At each end of a vertical lift's travel the carriage runs into a rubber buffer, 25 mm across with an M6 x 12 stud, and this part holds that buffer out from the lift's flat column plate. The buffer's axis runs parallel to the plate, 37 mm from its face, and takes up to 1,000 N along that axis if the drive runs on at its peak force. At the upper end a mast of 82.55 mm diameter slides past, its axis 93.5 mm from the same face; the column is 9.5 mm thick and can be reached from behind, and 400 blocks are needed a year.

This is a short cantilever, so a plain piece of flat bar is enough. I saw it from 31.75 x 12.7 mm 6061 and leave the surfaces as they come.

Its length is 49 mm. That backs almost the whole buffer, which reaches 49.5 mm, and stays 3.2 mm clear of the passing mast. The M6 thread goes right through the 12.7 mm thickness and takes the whole 12 mm stud.

At the column, 1,000 N x 37 mm bends a section of about 840 mm³, which gives 44 MPa, far below the yield of 6061-T6. Two M5 screws, 18 mm apart, come through the column from behind into threads in the end of the block. Prying about the block's edge, 6.35 mm from the screws, loads each with about 2.9 kN, which an M5 of class 8.8 carries. The same block serves at both ends.

The model, in build123d:

```python
"""Stop block."""

from functools import cache
from build123d import *

PITCH = {1.6: 0.35, 2: 0.4, 3: 0.5, 4: 0.7, 5: 0.8, 6: 1, 8: 1.25, 10: 1.5, 12: 1, 20: 1}  # M12 and M20 are fine
BUFFER_OFF = 37
STOP_BLOCK = (49, 31.75, 12.7)
STOP_PITCH = 18
UP = (0, 0, 1)
FORE = (1, 0, 0)
AFT = (-1, 0, 0)
LEFT = (0, 1, 0)
HANGING = (Align.CENTER, Align.CENTER, Align.MAX)


def on(point, out=UP, x=None):
    """A place on a face, with its z axis pointing out of the work."""
    return Location(Plane(point, x_dir=x or (FORE if abs(out[0]) < 0.9 else LEFT), z_dir=out))


def spots(points, z=0, out=UP):
    return [on((x, y, z), out) for x, y in points]


def drilled(diameter, places, depth):
    with Locations(*places):
        Cylinder(diameter / 2, depth, align=HANGING, mode=Mode.SUBTRACT)


def tapped(size, places, depth):
    """Blind threads, drilled three pitches deeper."""
    drilled(size, places, depth)
    drilled(round(size - PITCH[size], 1), places, depth + 3 * PITCH[size])


STOP_HOLES = [on((0, side * STOP_PITCH / 2, 0), AFT) for side in (-1, 1)]


@cache
def make_stop_block():
    with BuildPart() as block:
        Box(*STOP_BLOCK, align=(Align.MIN, Align.CENTER, Align.CENTER))
        tapped(5, STOP_HOLES, 12)
        drilled(6, spots([(BUFFER_OFF, 0)], STOP_BLOCK[2] / 2), STOP_BLOCK[2])
    return block.part


result = make_stop_block()
```
